This lid closes an actuator's electronics tray, 93 × 64 mm, against splashes. Coordinates: x from the cable end, y from the centre line, z from the rim. A sponge cord, 1.4 mm thick when squeezed, lies 2.4 mm deep in the tray's rim groove from x = 19 onward; the end before that is drained. Four 3.5 mm screws at x 29 and 83, y ±24, come up through the board, whose top is at z 4.6. A 4.9 mm pin at (50.8, 11.5) carries a button, 25.5 mm long and up to 16 wide, which reaches the +y side, tops out at z 22.5, sinks 4.3 mm, then latches by swinging 14° toward the cable end, held by a pip on its top, 1.6 mm across and 0.6 high, at (43.2, 30.9) before the swing. A sponge washer, 12 mm across and 3 thick, lies on the board round the pin. A 9 mm knob with O-ring ends at z 21.3, (83.5, −14). The wired cable's grommet, 10.1 mm wide, sits at (20.2, 16.5), z 11.5. Two hoods, 25 and 24 mm wide, enter the end 18 mm deep at y 16.5 and −15; the first stands 29.5 mm high, open behind. Yearly: 3,000.

So many functions in one shell call for moulding, in PC-ABS, with 2.4 mm walls and draft. The top lies at 21 mm, just under button and knob.

A tongue 1 mm high presses on the sponge cord. An inner wall behind x = 19 completes the sealed room. The grommet's slot in it is open at the rim and widens downward, so the lid goes on over the wired cable and wedges the rubber by 0.25 mm a side.

Four posts reach down to the board and clamp it with the same screws that close the lid.

The button sits in a pocket whose floor stops it after 4.3 mm. A ledge beside the pocket holds it down once swung, and a groove in the ledge catches it. Under the floor, a boss around the pin presses on a sponge washer.

The knob's bore is 9.4 mm, with a 20° mouth that leads its O-ring in. Gaps in end wall and top take the hoods, and an upright wall closes the taller one's back. Small grooves on the sides give grip.

The part in CadQuery (millimetres):

```python
"""Module lid. From its rim up, with grips on its sides, a pocket and a ledge for the release button, and a slot for the grommet.

x = 0 lies 138 mm inward from the cable end: add 138 to get the brief's x. y and the finished lid's z are the brief's.
The levels among the constants, such as LID_TOP and BOARD_Z, count from 52 mm below the rim (TRAY_TOP).
"""

import math
import cadquery as cq


def tan(degrees):
    return math.tan(math.radians(degrees))


def polar(radius, degrees, centre=(0, 0)):
    return centre[0] + radius * math.cos(math.radians(degrees)), centre[1] + radius * math.sin(math.radians(degrees))


DRAFT = 1.5
SHELL = 2.4
INSIDE_R = SHELL / 2  # inside the lid, where its walls meet
SKIRT = 1
SPONGE_W = 1.3
TONGUE_H = 1
MODULE = 0.8
PINION = 16
WHEEL = 50
OUTPUT = 72
TRAIN_ANGLE = 172.5
THIRD_AT = polar(MODULE * (OUTPUT + PINION) / 2, TRAIN_ANGLE)
SECOND_AT = polar(MODULE * (WHEEL + PINION) / 2, TRAIN_ANGLE, THIRD_AT)
FIRST_AT = polar(MODULE * (WHEEL + PINION) / 2, TRAIN_ANGLE, SECOND_AT)
SMALL_SEAL_D = 7
SMALL_SEAL_GAP = 1.2
PIN_D = 4.9
MODULE_X, MODULE_Y, TRAY_TOP, LID_TOP = (-138, -45), 32, 52, 73
MODULE_SCREWS = [(x, y) for x in (-109, -55) for y in (-24, 24)]
POST_D = 7.5
SCREW_PILOT = 2.8
BULKHEAD_X = -119
PIN_SEAL_D = 12
PIN_SEAL_GAP = 2.2
GRIPS, GRIP_D, GRIP_H = (-77, -71, -60.5, -50.5), 3.6, 15
HOOD_IN = 18
CABLE_HOOD, SERVICE_HOOD = (16.5, 25, 9, 81.5), (-15, 24, 7, 75)  # middle, width, standing out, top
BUTTON = [(-6.5, -4, 4), (4.5, -4, 3), (6.5, 21.5, 2), (-9.5, 21.5, 2)]  # about the release pin
BUTTON_TOP = 74.5
BUTTON_H = 7
BUTTON_GAP = 0.9
RELEASE, LATCHED, LATCH_TURN, PIP_AT, PIP_D, PIP_H = 4.3, 3.7, 14, (-7.6, 19.4), 1.6, 0.6  # pressed and swung aside, the button latches under the lid
BOARD_Z = 55
BOARD_T = 1.6
KNOB_AT = (-54.5, -14)
KNOB_COLLAR_D, KNOB_COLLAR_H, KNOB_LEAD_IN = 14, 1.6, 20  # a collar under the lid leads the knob's O-ring into its bore
GROMMET_Z = 63.5
GROMMET_SLOT = 9.6
GROMMET_LEAN = 4
GROMMET_L = 6
POCKET_Z = BUTTON_TOP - BUTTON_H - RELEASE
CABLE_Y = CABLE_HOOD[0]
GROMMET_X = BULKHEAD_X + SHELL / 2


def outline(points):
    """A face through the corners (x, y, radius), each rounded."""
    face = cq.Face.makeFromWires(cq.Wire.makePolygon([cq.Vector(x, y, 0) for x, y, _ in points], close=True))
    for x, y, radius in points:
        corner = min(face.Vertices(), key=lambda v: math.dist(v.toTuple(), (x, y, 0)))
        face = face.fillet2D(radius, [corner])
    return face


def turned(points):
    """The solid of revolution about z of a profile (radius, z)."""
    return cq.Workplane("XZ").polyline(points).close().revolve(360, (0, 0, 0), (0, 1, 0))


def post(d, root, tip, draft=1):
    """A drafted pin about z, d across at its tip."""
    return turned([(0, tip), (d / 2, tip), (d / 2 + abs(tip - root) * tan(draft), root), (0, root)])


def drafted(plan, root, tip, edge=0, draft=DRAFT):
    """A plan drawn from height root to height tip, narrowing, with the far edge rounded."""
    part = cq.Workplane(obj=cq.Solid.extrudeLinear(plan, cq.Vector(0, 0, abs(tip - root)), draft))
    if edge:
        part = part.faces(">Z").edges().fillet(edge)
    if tip < root:
        part = part.mirror("XY")
    return part.translate((0, 0, root))


def slab(x0, x1, y, radius=3):
    return outline([(x0, -y, radius), (x1, -y, radius), (x1, y, radius), (x0, y, radius)])


SEALED_X = (BULKHEAD_X, MODULE_X[1])
PORCH_X = (MODULE_X[0], BULKHEAD_X + SHELL)


def module_plan(by=0, ends=MODULE_X):
    """The module's outline between these ends, made smaller all round; its corners keep a radius."""
    return slab(ends[0] + by, ends[1] - by, MODULE_Y - by, max(3.5 - by, 1.6))


def lid_notch(hood):
    """The gap that a hood takes in the lid's end wall and top."""
    y, width, *_ = hood
    plan = slab(MODULE_X[0] - 5, MODULE_X[0] + HOOD_IN + 0.3, width / 2 + 0.3, 0.5)
    return drafted(plan, 0, LID_TOP - TRAY_TOP, draft=0.6).translate((0, y, 0))


def button_plan(grown):
    return cq.Face.makeFromWires(outline(BUTTON).outerWire().offset2D(grown)[0])


def button_pocket():
    return drafted(button_plan(BUTTON_GAP), LID_TOP - TRAY_TOP, POCKET_Z - TRAY_TOP, draft=1).translate((*FIRST_AT, 0))


def swung(x, y, *_):
    """Where a point of the button lies when it is latched."""
    return cq.Vector(*polar(math.hypot(x, y), math.degrees(math.atan2(y, x)) + LATCH_TURN, FIRST_AT))


def latch_room():
    """The room under the lid's ledge into which the pressed button swings, and the groove in which its pip rests; both run out at the side."""
    ledge, floor, pip = BUTTON_TOP - LATCHED - TRAY_TOP + 0.25, POCKET_Z - TRAY_TOP - 0.3, swung(*PIP_AT)
    near, far = (swung(*BUTTON[0]) * (1 - share) + swung(*BUTTON[3]) * share for share in (0.15, 1.2))
    side = (0, far.y, 0)
    room = (
        cq.Workplane("XZ", origin=side)
        .moveTo((near.x + far.x) / 2, (floor + ledge) / 2)
        .rect(near.x - far.x + 2, ledge - floor)
        .extrude(far.y - near.y, taper=0.6)
    )
    wedge = (
        cq.Workplane("XY")
        .polyline([(near.x, near.y), (near.x + 1, far.y), (far.x, far.y)])
        .close()
        .extrude(2 * ledge, both=True)
    )
    groove = (
        cq.Workplane("XZ", origin=side)
        .moveTo(pip.x, ledge)
        .rect(PIP_D + 0.7, 2 * PIP_H + 0.4)
        .extrude(far.y - pip.y + PIP_D, taper=0.6)
    )
    return room.intersect(wedge).union(groove)


def lid_tongue():
    """A closed strip under the rim, set in from the module's outline."""
    by = SKIRT + 0.2
    outer = drafted(module_plan(by, SEALED_X), -TONGUE_H, 0, draft=0)
    return outer.cut(drafted(module_plan(by + SPONGE_W - 0.2, SEALED_X), -TONGUE_H, 0, draft=0))


def lid_room(ends):
    return drafted(module_plan(SHELL, ends), 0, LID_TOP - TRAY_TOP - SHELL, INSIDE_R)


GROMMET_DROP = GROMMET_Z - TRAY_TOP


def grommet_slot():
    """Along the cable on x: round over it, and widening downward. Open at the rim, so that the lid goes on over the wired cable."""
    r, drop = GROMMET_SLOT / 2, GROMMET_DROP + TONGUE_H
    y, z = polar(r, GROMMET_LEAN)
    foot = y + (z + drop) * tan(GROMMET_LEAN)
    return (
        cq.Workplane("YZ", origin=(GROMMET_X, CABLE_Y, GROMMET_DROP))
        .moveTo(y, z)
        .lineTo(foot, -drop)
        .lineTo(-foot, -drop)
        .lineTo(-y, z)
        .threePointArc((0, r), (y, z))
        .close()
        .extrude(GROMMET_L / 2, both=True)
    )


top, end = LID_TOP - TRAY_TOP, MODULE_X[0] + HOOD_IN
bore, mouth = SMALL_SEAL_D / 2 + SMALL_SEAL_GAP, top - SHELL - KNOB_COLLAR_H

shell = (
    drafted(module_plan(), 0, top, edge=1.5)
    .union(lid_tongue())
    .cut(lid_room(SEALED_X))
    .cut(lid_room(PORCH_X))
    .cut(grommet_slot())
)

# walls round the button, both released and latched
wall = drafted(button_plan(BUTTON_GAP + 1.9), top - 1, POCKET_Z - TRAY_TOP - 2, draft=1)
housing = (
    wall.union(wall.rotate((0, 0, 0), (0, 0, 1), LATCH_TURN))
    .translate((*FIRST_AT, 0))
    .intersect(drafted(module_plan(1), 0, top))
)


def at_joint(edge):
    """Whether an edge lies where the button's walls meet the shell."""
    middle = cq.Vertex.makeVertex(*edge.positionAt(0.5).toTuple())
    return all(part.val().distance(middle) < 1e-3 for part in (shell, housing))


lid = shell.union(housing).edges().filter(at_joint).fillet(INSIDE_R)
lid = lid.cut(button_pocket()).cut(latch_room())

# closes the back of the cable hood
hood_back = drafted(slab(end + 0.1, end + 2.1, CABLE_HOOD[1] / 2 - 1.2, 0.6), top, CABLE_HOOD[3] - TRAY_TOP - 1.2, draft=1)
lid = lid.union(hood_back.translate((0, CABLE_HOOD[0], 0)))
for hood in (CABLE_HOOD, SERVICE_HOOD):
    lid = lid.cut(lid_notch(hood))

grip = post(GRIP_D, top, top - GRIP_H, DRAFT)
for x in GRIPS:
    for y in (-MODULE_Y - 0.8, MODULE_Y + 0.8):
        lid = lid.cut(grip.translate((x, y, 0)))

screw_post = post(POST_D - 0.5, top - 1, BOARD_Z + BOARD_T - TRAY_TOP, 0.6)
screw_pilot = post(SCREW_PILOT, BOARD_Z + BOARD_T - TRAY_TOP, top - 5, 0.5)
for x, y in MODULE_SCREWS:
    lid = lid.union(screw_post.translate((x, y, 0))).cut(screw_pilot.translate((x, y, 0)))

pin_post = post(PIN_SEAL_D - 1.5, POCKET_Z - TRAY_TOP - 1, BOARD_Z + BOARD_T + PIN_SEAL_GAP - TRAY_TOP)
pin_hole = cq.Workplane("XY").circle(PIN_D / 2 + 0.7).extrude(top)
lid = lid.union(pin_post.translate((*FIRST_AT, 0))).cut(pin_hole.translate((*FIRST_AT, 0)))

knob_collar = post(KNOB_COLLAR_D, top - 1, mouth)
knob_bore = (
    turned([(0, mouth), (bore + KNOB_COLLAR_H * tan(KNOB_LEAD_IN), mouth), (bore, top - SHELL), (bore, top), (0, top)])
    .edges("%CIRCLE")
    .edges(">>Z[1]")
    .fillet(2)
)
lid = lid.union(knob_collar.translate((*KNOB_AT, 0))).cut(knob_bore.translate((*KNOB_AT, 0)))

result = lid
```
